An over-centre spring holds the magnet lever of a welding carriage in both positions. Design the post that ties the moving end of that spring to its crank.

- The crank is a steel plate 7.94 mm thick, with an M5 thread right through it. Its back sweeps close past a bearing flange, so nothing may come out there.
- The spring's hook is bent from 1.8 mm wire and is 8.4 mm inside. Its centre must stay 7.5 mm from the crank's front face.
- The spring pulls with up to 120 N, square to the post, and the hook turns on it by some 60 degrees at each stroke.
- The post is fitted from the front, with the crank already in the carriage.

We need 400 a year.

This is a small turned part, so I take free-cutting steel 11SMnPb30, zinc plated.

The post is 8 mm across, and the 8.4 mm hook just slips over it. The hook then drops into a neck 5 mm in diameter and 2 mm wide, centred 7.5 mm above the shoulder. The 1.8 mm wire has little side play there, and the tensioned spring cannot climb out.

The M5 stud is 7.5 mm long, so it ends 0.4 mm inside the crank's back. A relief of 3.8 mm diameter under the shoulder lets the shoulder seat flat. It is also the weakest section: 120 N at up to 9.1 mm is 1.1 N·m, or about 200 MPa, if the tightened shoulder gave no support at all.

The post ends 12 mm above the crank. A slot 1.6 mm wide and deep in its end takes a screwdriver from the front.

The part in CadQuery (millimetres):

```python
"""Crank post."""

import cadquery as cq

LEAD_IN = 0.5
SPRING_OUT = 7.5
POST_D = 8
POST_NECK_D = 5
POST_NECK_W = 2
POST_THREAD = 7.5
POST_HEAD = 4.5
POST_SLOT, POST_RELIEF = (1.6, 1.6), (3.8, 1.6)  # width and depth; diameter and width


def post_section(height):
    """A post with an M5 stud; the spring's hook lies in a neck `height` above its shoulder."""
    r, neck, (relief, width) = POST_D / 2, POST_NECK_D / 2, POST_RELIEF
    return [(0, -POST_THREAD), (2.5, -POST_THREAD), (2.5, -width), (relief / 2, -width), (relief / 2, 0), (r, 0), (r, height - POST_NECK_W / 2),
            (neck, height - POST_NECK_W / 2),
            (neck, height + POST_NECK_W / 2), (r, height + POST_NECK_W / 2), (r, height + POST_HEAD), (0, height + POST_HEAD)]


height = SPRING_OUT

post = (
    cq.Workplane("XZ")
    .polyline(post_section(height))
    .close()
    .revolve(360, (0, 0, 0), (0, 1, 0))
    .faces("<Z").edges().chamfer(0.6)
    .faces(">Z").edges().chamfer(LEAD_IN)
)

slot = cq.Workplane("XY", origin=(0, 0, height + POST_HEAD)).box(2 * POST_D, POST_SLOT[0], 2 * POST_SLOT[1])

result = post.cut(slot)
```
